Two free-running wheels carry the rear of a floor-cleaning robot. You design the hub between tyre and pin.

1. Pin: fixed, smooth steel, 2.5 mm across and level. The hub turns on it at up to 140 rpm.
2. Wheel housing: its cheeks stand 19.5 mm apart, centred on the wheel, and the hub runs between them.
3. Tyre: soft, 14 mm wide, 24.0 mm bore when relaxed. At mid-width its bore has a groove 0.6 mm deep, 3.2 mm wide at the mouth and 2 mm at the bottom. It must stay on without glue.
4. Load: 2.2 N per wheel, plus knocks when the machine is set down.
5. Household dust; greased once at assembly.
6. Quantity: 200,000 a year.

Polypropylene runs well on greased steel at 2.2 N and is cheap to mould. The hub is symmetrical about its middle, so the mould parts there and the wheel fits either way round.

The rim is 24.7 mm across, which stretches the 24.0 mm tyre by 3%. A rib 0.6 mm high fills the tyre's groove and keeps it from walking off sideways.

The bore is 2.64 mm at the middle and opens to 2.84 mm toward both ends, as each core pin needs draft. That leaves 0.14 mm of play at the closest place. The centre tube is 18.6 mm long, wider than the tyre, so it meets the cheeks before the tyre does, with about 0.45 mm free on each side. A web 1.6 mm thick joins tube and rim. Rim and web have nearly the same wall, which limits sink marks.

The model, in build123d:

```python
"""Rear hub."""

from build123d import *

LOOSE = 0.14  # steel shafts in greased moulded bores, on the diameter
REAR_W = 14
REAR_SEAT = 24
REAR_PIN_D = 2.5
ARCH_W = 19.5
TYRE_STRETCH, TYRE_RIB_W, TYRE_RIB_H = 0.7, 2, 0.6


def outline(*corners):
    """A polygon through (x, y) or (x, y, corner radius)."""
    with BuildSketch() as shape:
        Polygon(*[c[:2] for c in corners], align=None)
        for x, y, *radius in corners:
            if radius:
                fillet(shape.vertices().sort_by_distance((x, y, 0))[0], radius[0])
    return shape.sketch


def turned(*corners):
    """The revolve about z of an outline in (r, z)."""
    with BuildPart() as body:
        revolve(Plane.XZ * outline(*corners), Axis.Z)
    return body.part


def tyre_rib(r, z):
    """The corners, upward, of the rib that keeps a tyre on a rim of radius r."""
    half = TYRE_RIB_W / 2
    return (r, z - half - TYRE_RIB_H), (r + TYRE_RIB_H, z - half), (r + TYRE_RIB_H, z + half), (r, z + half + TYRE_RIB_H)


r, half, nose = (REAR_SEAT + TYRE_STRETCH) / 2, REAR_W / 2, ARCH_W / 2 - 0.45
waist = (REAR_PIN_D + LOOSE) / 2
side = ((waist + 0.1, nose - 0.3), (waist + 0.4, nose), (2.9, nose), (3, 0.8), (r - 1.6, 0.8), (r - 1.5, half), (r - 0.5, half), (r - 0.1, half - 0.4))
with BuildPart() as hub:
    add(turned(*side, *reversed(tyre_rib(r, 0)), *[(x, -z) for x, z in reversed(side)], (waist, 0)))

result = hub.part
```
